Design the collet that grips 3.175 mm h6 cutter shanks in an 80,000 rpm routing spindle; 1,000 a year go into new spindles. It sits in the shaft's nose, in a cone of 5 degrees a side that is 7.4 mm wide at the face and runs into a 6 mm bore, whose floor is 26.3 mm deep. A drawbar with an M3 thread pulls it rearward with 294 N. The bar's shoulder meets it 26 mm behind the face, and its thread reaches 5 mm forward from there. An M3 x 3 stop screw, put in from the front, limits the shank to 15 mm behind the face. Pushed 0.72 mm forward out of the cone, the collet must let go of the shank by itself. The cutter must not slip below 15 Ncm. Users unscrew the collet with a key, and glass-fibre dust is about.

The jaws must spring open, hold hard and survive dust, which points to stainless 420, turned, slit, hardened and ground. With friction of 0.1, 294 N of pull presses the jaws with 294 / tan 10.7 degrees = 1,560 N, and the shank holds 25 Ncm at rest. At 80,000 rpm the jaws, 1.9 g at a mean radius of 2.6 mm, pull outward with up to 350 N; the 1,210 N left hold 19 Ncm, still above 15.

Three 0.4 mm slits make three jaws. They end in a neck 4.6 mm outside and 3.275 mm inside, whose 0.66 mm wall bends easily yet sees only 40 MPa from the pull. The jaws are ground at an open size 0.1 mm over the shank, and their cone is ground 0.1 mm wider too, since the model shows them closed. Moving 0.72 mm out of the cone frees 0.126 mm, so they can spring to it.

A 5.97 mm tail guides the collet in the 6 mm bore and holds the M3 thread for stop screw and drawbar. The tip stands 3.5 mm out of the shaft, with a 5.5 mm hexagon for the key.

The model, in OpenSCAD:

```openscad
// Collet, drawn closed on the shank; the jaws' bore and cone are ground JAW_SPRING wider, and spring open to that.
// Stations count rearward from the shaft's face; the solid's own z = 0 is the collet's front, 3.5 mm ahead of that face.

$fn = 96;
eps = 1/64;

Z_PIN = -13;
Z_COLLET = -3.5;
EDGE = 0.3;
M3 = 3;
// 1/8 inch h6 tool shank; the free jaws stand so much wider
SHANK = 3.175;
JAW_SPRING = 0.1;
PIN_L = 28;
TAPER = 5;
MOUTH_D = 7.4;
COLLET_GUIDE = 6;
Z_JAWS = 6.5;
Z_NECK = 15;
Z_COLLET_END = 26;
// the saw's centre stops at Z_SLIT, its rim SAW_TIP from the axis
SLITS = 3;
SLIT_W = 0.4;
Z_SLIT = 9.5;
SAW_D = 16;
SAW_TIP = 0.8;
// hexagon for the collet key
TIP_AF = 5.5;
TIP_L = 2.5;
TIP_D = 6.3;
TIP_EDGE = 0.5;
NECK_D = 4.6;
GUIDE_D = COLLET_GUIDE - 0.03;

function cone(z) = MOUTH_D - 2 * z * tan(TAPER);

// Points [diameter, station]: the outside from front to rear, the bores back to the front
COLLET_OUT = [
    [TIP_D - 2 * TIP_EDGE, Z_COLLET],
    [TIP_D, Z_COLLET + TIP_EDGE],
    [TIP_D, Z_COLLET + TIP_L],
    [cone(Z_COLLET + TIP_L), Z_COLLET + TIP_L],
    [cone(Z_JAWS), Z_JAWS],
    [NECK_D, Z_JAWS],
    [NECK_D, Z_NECK],
    [GUIDE_D, Z_NECK],
    [GUIDE_D, Z_COLLET_END - EDGE],
    [GUIDE_D - 2 * EDGE, Z_COLLET_END]
];
COLLET_IN = [
    [M3, Z_COLLET_END],
    [M3, Z_PIN + PIN_L],
    [SHANK + JAW_SPRING, Z_PIN + PIN_L],
    [SHANK + JAW_SPRING, Z_JAWS],
    [SHANK, Z_JAWS],
    [SHANK, Z_COLLET + EDGE],
    [SHANK + 2 * EDGE, Z_COLLET]
];

// Half the section of a round piece, its front at z = 0.
module section(points) {
    polygon([for (p = points) [p[0] / 2, p[1] - Z_COLLET]]);
}

module flats(across, z0, z1, count = 2) {
    for (k = [0 : count - 1])
        rotate([0, 0, k * 360 / count])
            translate([across / 2, -10, z0])
                cube([5, 20, z1 - z0]);
}

// A slit that ends in the sweep of the saw.
module slit() {
    rotate([90, 0, 0])
        linear_extrude(SLIT_W, center = true)
            hull()
                for (z = [-1, 1] * (Z_SLIT - Z_COLLET))
                    translate([SAW_D / 2 + SAW_TIP, z])
                        circle(d = SAW_D);
}

module collet() {
    difference() {
        rotate_extrude() section(concat(COLLET_OUT, COLLET_IN));
        flats(TIP_AF, -eps, TIP_L, 6);
        for (k = [0 : SLITS - 1])
            rotate([0, 0, k * 360 / SLITS]) slit();
    }
}

collet();
```
